The job here is a pull handle that folds flat against the end wall of a freezer rack.

It pivots in two clips already chosen. Measured from the middle of the wall, each clip covers 41.5 to 51.5 mm to either side. Their tunnels are 5.36 mm wide, share one axis 3.55 mm off the wall, and the clips stand 7.14 mm off it. The clips are fitted over the handle, so its ends needn't thread through.

Folded, the handle must stay within 13 mm of the wall and drop there by its own weight when let go at 90°. Swung out 90°, it needs room for four gloved fingers, 100 mm across and 20 mm thick. It takes a centred pull of 100 N without bending for good, and a sideways tug mustn't jam it or pull an end out. Expect frost at -90 °C, and autoclaving at 121 °C. We build 1,000 a year.

One bent wire gives grip, legs and pivots. A centred pull puts 50 N on each clip, 51.5 mm out, so the grip sees 2,575 N·mm. In 4.76 mm wire that is 243 MPa. I therefore order 304 cold drawn to 400 MPa yield.

The bail is 120 mm wide and 29 mm deep on its centre line. Swung out, it leaves 115 mm between the legs and 23 mm from grip to clips. Folded, it lies 1.2 mm off the wall.

Both ends turn inward through the clips and are upset to heads 6.5 mm across and 1.5 mm thick. These can't enter the tunnels and clear the wall by 0.3 mm. Each sits 0.8 mm from its clip, while the bends start 1.3 mm from the clips' outer edges. In a sideways tug a square head therefore stops the handle before a bend can wedge.

All four bends share a 7.2 mm centre-line radius, about one wire diameter inside, so the wire former needs one tool.

CAD program (FreeCAD, mm):

```python
"""Handle. Wire bail that hangs from its two inturned, headed ends, which lie on the y axis."""

import math

import FreeCAD as App
import Part
from FreeCAD import Vector

WIRE = 4.76  # 3/16 inch
WIRE_BEND_R = 7.2  # drawn wire takes an inside radius of one diameter
HANDLE_W = 120
HANDLE_DROP = 29
HEAD_D, HEAD_H = 6.5, 1.5  # upset ends, square shoulders against the inner edges of the clips
SIDE_PLAY = 0.8  # from a head to its clip
CLIP_W = 10
CLIP_Y = 46.5  # a head stops the handle before a bend can enter the other clip
TIP_Y = CLIP_Y - CLIP_W / 2 - SIDE_PLAY - HEAD_H

leg = HANDLE_W / 2
r = WIRE_BEND_R
m = r * (1 - math.sqrt(0.5))  # from a corner to the middle of its bend, along y and z


def line(a, b):
    return Part.LineSegment(Vector(0, *a), Vector(0, *b)).toShape()


def arc(a, b, c):
    return Part.Arc(Vector(0, *a), Vector(0, *b), Vector(0, *c)).toShape()


path = Part.Wire([
    line((-TIP_Y, 0), (-leg + r, 0)),
    arc((-leg + r, 0), (-leg + m, -m), (-leg, -r)),
    line((-leg, -r), (-leg, -HANDLE_DROP + r)),
    arc((-leg, -HANDLE_DROP + r), (-leg + m, -HANDLE_DROP + m), (-leg + r, -HANDLE_DROP)),
    line((-leg + r, -HANDLE_DROP), (leg - r, -HANDLE_DROP)),
    arc((leg - r, -HANDLE_DROP), (leg - m, -HANDLE_DROP + m), (leg, -HANDLE_DROP + r)),
    line((leg, -HANDLE_DROP + r), (leg, -r)),
    arc((leg, -r), (leg - m, -m), (leg - r, 0)),
    line((leg - r, 0), (TIP_Y, 0)),
])
profile = Part.Wire([Part.makeCircle(WIRE / 2, Vector(0, -TIP_Y, 0), Vector(0, -1, 0))])
handle = path.makePipeShell([profile], True, False)

heads = [Part.makeCylinder(HEAD_D / 2, HEAD_H, Vector(0, y, 0), Vector(0, 1, 0))
         for y in (-TIP_Y - HEAD_H, TIP_Y)]
handle = handle.multiFuse(heads).removeSplitter()

result = handle
Part.show(result)
```
